The last piece of a prosthetic hand's middle finger: it has no further moving joint, yet should curl round an object as a finger does.

Measured in mm from the centre of its axle, x to the tip, y along the axle, z to the back:

- Two flanged bearings, 3 × 7 × 2, carry it at y ±4.2.
- The fork that holds it is 10 wide inside, 11 round the bearings' flanges. Its cheeks reach 5.4 round the axle, narrowing to x 3 at the back; between them it is hollowed to a radius of 5.9. Its stops are a face at x = 0 above the axle and a 45° face below, for 90° of bend.
- Between the bearings sit a pulley, 9.2 across, and a spring, together 5.9 long. The spring's 0.6 wire leg runs 8.5 along x at z 3.9. Its other leg, at y −2.7, bears in the fork. The spring is wound 90° with the finger straight, and must stay wound until the axle is in.
- A 0.4 cord leaves the pulley's underside at y 2.25, radius 4.2. It ends in this link, pulls 83 N, and must be set to length from the finger's back.
- A soft pad about 2 thick covers the gripping side.
- Reach: x 66 at most.

Ten are needed yearly.

A cord path that turns inside the body, and only ten pieces a year, settle on sintered PA12.

The tongue is 9.4 mm wide with a 6.1 mm slot for pulley and spring. Its bearing bore is printed at 7.1 mm and drilled 0.1 mm larger for bonding.

From the pulley the cord rises through a 1.6 mm slit and lies over a rounded horn of 2.5 mm radius. The horn moves with the link, so the cord does not slide on it. The cord then runs to an M2 screw at x = 23.5, in a threaded insert. A 4.2 mm well from the back gives access to draw the cord tight and clamp it. A 6.5 mm chamber round the screw has room for the knot.

With no third joint, the last 29 mm is fixed at 20° toward the palm, so the tip curls into the grip. It ends at x = 59. From x = 11 to the bend the gripping side is cut flat, about 2.3 mm deep, for the pad to lie on. The fingertip is cut back to a core 2.2 mm inside the finger's outline, and the pad wraps that core.

The model, in build123d:

```python
"""Middle outer link."""

import math
from collections import namedtuple
from functools import cache
from build123d import *

UP = (Align.CENTER, Align.CENTER, Align.MIN)
DOWN = (Align.CENTER, Align.CENTER, Align.MAX)
Digit = namedtuple("Digit", "at heading pitch lengths widths heights bend anchor axle")
DIGITS = {
    "Index": Digit((-103, -26.5, -2), 181, 0, (27.5, 28, 27.5), (19.5, 19, 17.5), (17, 16, 15), 20, 20.5, 18.5),
    "Middle": Digit((-110, -4.3, -2), 178, 0, (30.5, 32, 29), (19.5, 19, 17.5), (17, 16, 15), 20, 23.5, 18.5),
    "Ring": Digit((-106, 16, -2), 173, 0, (27, 31, 29), (18.5, 18.5, 17), (17, 16, 15), 20, 22, 18.5),
    "Little": Digit((-97, 33, -2), 167, 0, (20.5, 23.5, 28), (16, 16, 15), (16, 15, 14), 20, 17, 15.5),
    "Thumb": Digit((-39, -31.3, -40), -27, 90, (33, 12, 23), (22, 22, 20), (20, 19, 17), 2, 18, 20),
}
FINGERS = ["Index", "Middle", "Ring", "Little"]
FULLNESS, SAG, WAIST = 2.6, 0.5, 0.4
TIP = [(0.3, 1.03, -0.58, 0.46), (0.55, 1, -0.52, 0.45), (0.75, 0.89, -0.39, 0.43), (0.88, 0.69, -0.24, 0.39), (0.96, 0.43, -0.08, 0.32), (1, 0.12, 0.1, 0.2)]
SWELL, SWELL_L, SWELL_FOOT = 0.5, 5.5, (0.14, 1, -0.49, 0.46)  # the knuckle of a finger's rigid last joint, and the fold in front of it
CREASES, CREASE_D, CREASE_DEPTH = [(-2.4, -12), (0, 6)], 1.2, 0.3  # on both its flanks: (x from that joint, lean)
NAIL = [(0.58, 0.37), (1.02, 0.33)]
PAD_EDGE = [(0.05, -0.31), (0.17, 0), (0.32, 0.12), (0.5, 0.01), (0.75, -0.06), (1.05, -0.03)]
PAD_START, PAD_SLICE, PAD_WALL, PAD_REACH = 11, 2.3, 2.2, 30
TONGUE_W = 9.4
TONGUE_R = 6.1
CHEEK_R = 5.4
STOP_H = 2.4
CHEEK_TOP_X = 3
CHEEK_GAP = 0.5
GLUE_PLAY = 0.1
SEAT_EDGE = 0.2
Bearing = namedtuple("Bearing", "d w race flange_d flange_w")
F683 = Bearing(7, 2, 4.3, 8.1, 0.5)
EYE_R = 5.3
Spring = namedtuple("Spring", "wire coils pitch y preload")
MIDDLE_SPRING = Spring(0.6, 6, 0.64, -0.75, 90)
SPRING_R, SPRING_LEG = 3.9, 8.5
SPRING_SLOT_R = 4.8
LEG_PLAY = 0.5
LEG_POCKET_L = SPRING_LEG + 1
LIP_L, LIP_W, LIP_GAP = 2.6, 1.4, 0.15  # the lip in the tongue that keeps the spring wound until the joint is pinned
ARBOR_L = 5.9
COLLAR_W = 1.4
COLLAR_ROOT_D = 8
Joint = namedtuple("Joint", "bearing eye_w slot_w spring tooth")
MIDDLE_JOINT = Joint(F683, TONGUE_W, 6.1, MIDDLE_SPRING, False)
TENDON_D, TENDON_Y, COLLAR_Y = 0.4, 1.95, (ARBOR_L - COLLAR_W) / 2
GUIDES = {name: [(-11.5, 1, -8.2), (13, 1, -6.4)] for name in FINGERS} | {"Little": [(-11.5, 1, -8.2), (10, 1, -5.8)], "Thumb": [(-13, TENDON_Y, -9.7), (14, 1, -7.1)]}
GUIDE_D = 2
GUIDE_R, COLLAR_R = (GUIDE_D + TENDON_D) / 2, (COLLAR_ROOT_D + TENDON_D) / 2
SLIT_W = 1.6
HORN_AT, HORN_R = (7.3, -1.2), 2.5  # the round in the outer link that the tendon lies on without sliding
ANCHOR_D, ANCHOR_Z, ANCHOR_WAY_D, CHAMBER_D, CHAMBER_H = 4.2, 0, 2, 6.5, 4
M2 = 2
INSERT_D = 3
INSERT_L = 3
INSERT_SPARE = 0.8
INSERT_HOLE_L = INSERT_L + INSERT_SPARE


def smooth(rows, count):
    """Rows of numbers at even steps, on curves that pass through the given rows and never overshoot them."""
    steps = [math.dist(a, b) for a, b in zip(rows, rows[1:])]
    rates = [[(v - u) / h for u, v in zip(a, b)] for a, b, h in zip(rows, rows[1:], steps)]
    slopes = [rates[0], *([2 * p * q / (p + q) if p * q > 0 else 0 for p, q in zip(a, b)] for a, b in zip(rates, rates[1:])), rates[-1]]
    out = []
    for i in range(count):
        s, k = i * sum(steps) / (count - 1), 0
        while k < len(steps) - 1 and s > steps[k]:
            s, k = s - steps[k], k + 1
        t, h = s / steps[k], steps[k]
        out.append([(1 + 2 * t) * (1 - t) ** 2 * a + t * (1 - t) ** 2 * h * p + t * t * (3 - 2 * t) * b + t * t * (t - 1) * h * q for a, b, p, q in zip(rows[k], rows[k + 1], slopes[k], slopes[k + 1])])
    return out


def oval(half_w, half_h, turn):
    """The point of a digit's full oval that lies at the angle turn from its side."""
    c, s = math.cos(math.radians(turn)), math.sin(math.radians(turn))
    r = (abs(c) ** FULLNESS + abs(s) ** FULLNESS) ** (-1 / FULLNESS)
    return half_w * r * c, half_h * r * s


def loop(points):
    """A closed smooth outline through the points, in three arcs."""
    ring, step = [Vector(p) for p in points] * 2, len(points) // 3
    ways = [(ring[k + 1] - ring[k - 1]) / 2 for k in range(len(points) + 1)]
    return Wire([Edge.make_spline(ring[k : k + step + 1], [ways[k], ways[k + step]], parameters=list(range(step + 1)), scale=False) for k in range(0, len(points), step)])


def limb(rows, count):
    """A smooth solid along X through rows (x, y0, y1, z0, z1)."""
    wires = []
    for x, y0, y1, z0, z1 in smooth(rows, count):
        spots = [oval((y1 - y0) / 2, (z1 - z0) / 2, turn) for turn in range(-90, 270, 20)]
        wires.append(loop([(x, (y0 + y1) / 2 + y, (z0 + z1) / 2 + z) for y, z in spots]))
    return Solid.make_loft(wires)


def row(x, width, height):
    return (x, -width / 2, width / 2, -SAG - height / 2, -SAG + height / 2)


def on_tip(name, along, high):
    """(x, z) in the outer link of a place on the fingertip, given in shares of its length and height."""
    d = DIGITS[name]
    bend = math.radians(d.bend)
    return d.lengths[1] + along * d.lengths[2] * math.cos(bend), high * d.heights[2] / math.cos(bend) - along * d.lengths[2] * math.sin(bend) - SAG


def tip_rows(name, wall=0, shares=TIP):
    rows = []
    for along, wide, low, high in shares:
        (x, z0), (_, z1), half = on_tip(name, along, low), on_tip(name, along, high), wide * DIGITS[name].widths[2] / 2
        rows.append((x, wall - half, half - wall, z0 + wall, z1 - wall))
    return rows


@cache
def outer_skin(name):
    d = DIGITS[name]
    length, (_, w1, w2), (_, h1, h2) = d.lengths[1], d.widths, d.heights
    swell = (length, -(w2 + SWELL) / 2, (w2 + SWELL) / 2, -SAG - h2 / 2, -SAG + h2 / 2 + SWELL)
    last_joint = [row(length - SWELL_L, w2, h2), swell, *tip_rows(name, 0, [SWELL_FOOT])] if name in FINGERS else [row(length, w2, h2)]
    return limb([row(-7, w1, h1), row(1, w1, h1), row(length * 0.65, (w1 + 2 * w2) / 3, (h1 + 2 * h2) / 3 - WAIST), *last_joint, *tip_rows(name)], 36 if name in FINGERS else 26)


def cheek_outline(height, gap):
    """A cheek: round about the axle below, and a flatter arc above, up to the digit's back."""
    r, top = CHEEK_R + gap, (CHEEK_TOP_X + gap, height / 2 - 1)
    with BuildSketch() as outline:
        with BuildLine():
            lower = CenterArc((0, 0), r, 180, 180)
            TangentArc((r, 0), top, tangent=(0, 1))
            Polyline(top, (top[0] - 3, top[1] + 5), (-r, top[1] + 5), lower @ 0)
        make_face()
    return outline.sketch


def tongue_radius(height):
    """As much as the stop on the digit's back leaves."""
    return min(max(height / 2 - STOP_H, CHEEK_R), TONGUE_R)


def leg_top(joint):
    """The face that a spring's leg bears on."""
    return SPRING_R + joint.spring.wire / 2


@cache
def tongue_cut(joint, height):
    """Leaves a round tongue with a square stop on its back, one bore for two flanged bearings, and between them the spring's slot with its lip."""
    reach, top, seat, end = height / 2 + 4, leg_top(joint), (joint.bearing.d + GLUE_PLAY) / 2, joint.eye_w / 2
    behind = [(0, 0), (0, reach), (-reach, reach), (-reach, -reach), (reach, -reach)]
    with BuildPart() as cut:
        with BuildSketch(Plane.XZ):
            Polygon(*behind, align=None)
            Circle(SPRING_SLOT_R)
        extrude(amount=joint.slot_w / 2, both=True)
        with Locations((0, -joint.slot_w / 2, top + LIP_GAP)):
            Box(2 * LIP_L, LIP_W, reach, align=(Align.CENTER, Align.MIN, Align.MIN), mode=Mode.SUBTRACT)
        with BuildSketch(Plane.XZ):
            Polygon(*behind, align=None)
            Circle(tongue_radius(height), mode=Mode.SUBTRACT)
        extrude(amount=reach, both=True)
        for side in (1, -1):
            with BuildSketch(Plane.XZ.offset(side * TONGUE_W / 2)):
                Polygon(*behind, align=None)
                add(cheek_outline(height, CHEEK_GAP))
            extrude(amount=side * (reach - TONGUE_W / 2))
            if joint.eye_w > TONGUE_W:  # an eye on each side, with a web forward to the link
                with BuildSketch(Plane.XZ.offset(side * TONGUE_W / 2)):
                    Circle(EYE_R)
                    Polygon((0, 0), (reach, -reach), (reach, EYE_R), (0, EYE_R), align=None)
                extrude(amount=side * (end - TONGUE_W / 2), mode=Mode.SUBTRACT)
        with Locations((0, 0, top)):
            Box(LEG_POCKET_L, joint.slot_w, joint.spring.wire + LEG_PLAY, align=(Align.MIN, Align.CENTER, Align.MAX))
        with BuildSketch(Plane.XY):
            half = [(seat, end - SEAT_EDGE), (seat + 2 * SEAT_EDGE, end + SEAT_EDGE), (0, end + SEAT_EDGE)]
            Polygon(*[(r, -y) for r, y in reversed(half)], *half, align=None)
        revolve(axis=Axis.Y)
    return cut.part


def rod(start, end, diameter):
    """A round hole or pin from one point to another."""
    start, end = Vector(start), Vector(end)
    return Solid.make_cylinder(diameter / 2, (end - start).length, Plane(start, z_dir=end - start))


def taut(one, other):
    """A tendon from one round (x, z, r) to the next; r is less than 0 where it passes under. Gives its two ends and its slope."""
    (x0, z0, r0), (x1, z1, r1) = one, other
    slope = math.atan2(z1 - z0, x1 - x0) + math.asin((r1 - r0) / math.hypot(x1 - x0, z1 - z0))
    return *(Vector(x - r * math.sin(slope), TENDON_Y, z + r * math.cos(slope)) for x, z, r in (one, other)), math.degrees(slope)


def rounds(name):
    """What a straight digit's tendon lies on, from the base joint: two guide pins, the pulley, the horn, and the floor under the screw."""
    d = DIGITS[name]
    pins = [(x, z, GUIDE_R) for x, _, z in GUIDES[name]]
    return [*pins, (d.lengths[0], 0, -COLLAR_R), (d.lengths[0] + HORN_AT[0], HORN_AT[1], HORN_R + TENDON_D / 2), (d.lengths[0] + d.anchor, ANCHOR_Z, TENDON_D / 2)]


def anchor_way(name):
    """In the outer link: where the tendon leaves the horn, and where it meets its screw."""
    start, end, _ = taut(*rounds(name)[3:])
    joint = Vector(DIGITS[name].lengths[0], 0, 0)
    return Vector(start.X, COLLAR_Y, start.Z) - joint, Vector(end.X, (M2 + TENDON_D) / 2, end.Z) - joint


def pad_zone(name):
    """The palm side of the middle segment and of the fingertip."""
    d = DIGITS[name]
    glue_z, edge = -SAG - d.heights[2] / 2 + PAD_SLICE, [on_tip(name, *point) for point in PAD_EDGE]
    start = [(PAD_START - 5, glue_z - 5), (PAD_START, glue_z)] if d.lengths[1] > d.anchor else [(edge[0][0] - 5, edge[0][1] - 5)]
    with BuildPart() as zone:
        with BuildSketch(Plane.XZ):
            with BuildLine():
                Spline(*edge)
                Polyline(edge[-1], (edge[-1][0], -PAD_REACH), (start[0][0], -PAD_REACH), *start, edge[0])
            make_face()
        extrude(amount=PAD_REACH, both=True)
    return zone.part


@cache
def pad_room(name):
    """The pad's zone less the printed core that the pad wraps."""
    d = DIGITS[name]
    root = row(d.lengths[1] - 2, d.widths[2] - 2 * PAD_WALL, d.heights[2] - 3 * PAD_WALL)
    with BuildPart() as room:
        add(pad_zone(name))
        add(limb([root, *tip_rows(name, PAD_WALL)[:4]], 9), mode=Mode.SUBTRACT)
    return room.part


name = "Middle"

d = DIGITS[name]
(x0, z0), (x1, z1) = (on_tip(name, *point) for point in NAIL)
start, end = anchor_way(name)
way, horn_x = (end - start).normalized(), HORN_AT[0]
with BuildPart() as link:
    add(outer_skin(name))
    add(tongue_cut(MIDDLE_JOINT, d.heights[1]), mode=Mode.SUBTRACT)
    add(pad_room(name), mode=Mode.SUBTRACT)
    with BuildSketch(Plane.XZ):
        Polygon((x0, z0), (x1, z1), (x1, z0 + 4), (x0, z0 + 4), align=None)
    extrude(amount=12, both=True, mode=Mode.SUBTRACT)
    if name in FINGERS:
        flank = (d.widths[2] + SWELL + CREASE_D) / 2 - CREASE_DEPTH
        with Locations(*[Pos(d.lengths[1] + x, side * (flank + x * SWELL / SWELL_L / 2), -SAG) * Rot(0, lean, 0) for x, lean in CREASES for side in (1, -1)]):
            Cylinder(CREASE_D / 2, d.heights[2], mode=Mode.SUBTRACT)
    with Locations((d.anchor, 0, ANCHOR_Z)):
        Cylinder(ANCHOR_D / 2, 15, align=UP, mode=Mode.SUBTRACT)
        Cylinder(CHAMBER_D / 2, CHAMBER_H, align=UP, mode=Mode.SUBTRACT)
        Cylinder(INSERT_D / 2, INSERT_HOLE_L, align=DOWN, mode=Mode.SUBTRACT)
    # The tendon's slit, with the horn left standing across it, and its way on to the chamber
    with BuildSketch(Plane.XZ.offset(-COLLAR_Y)):
        far, top = horn_x + HORN_R + 1, leg_top(MIDDLE_JOINT)
        Polygon((0, -d.heights[1]), (horn_x, -d.heights[1]), (horn_x, ANCHOR_Z), (far, ANCHOR_Z), (far, top), (0, top), align=None)
        with Locations(HORN_AT):
            Circle(HORN_R, mode=Mode.SUBTRACT)
    extrude(amount=SLIT_W / 2, both=True, mode=Mode.SUBTRACT)
    add(rod(start + way * HORN_R, end - way * ANCHOR_D / 2, ANCHOR_WAY_D), mode=Mode.SUBTRACT)

result = link.part
```
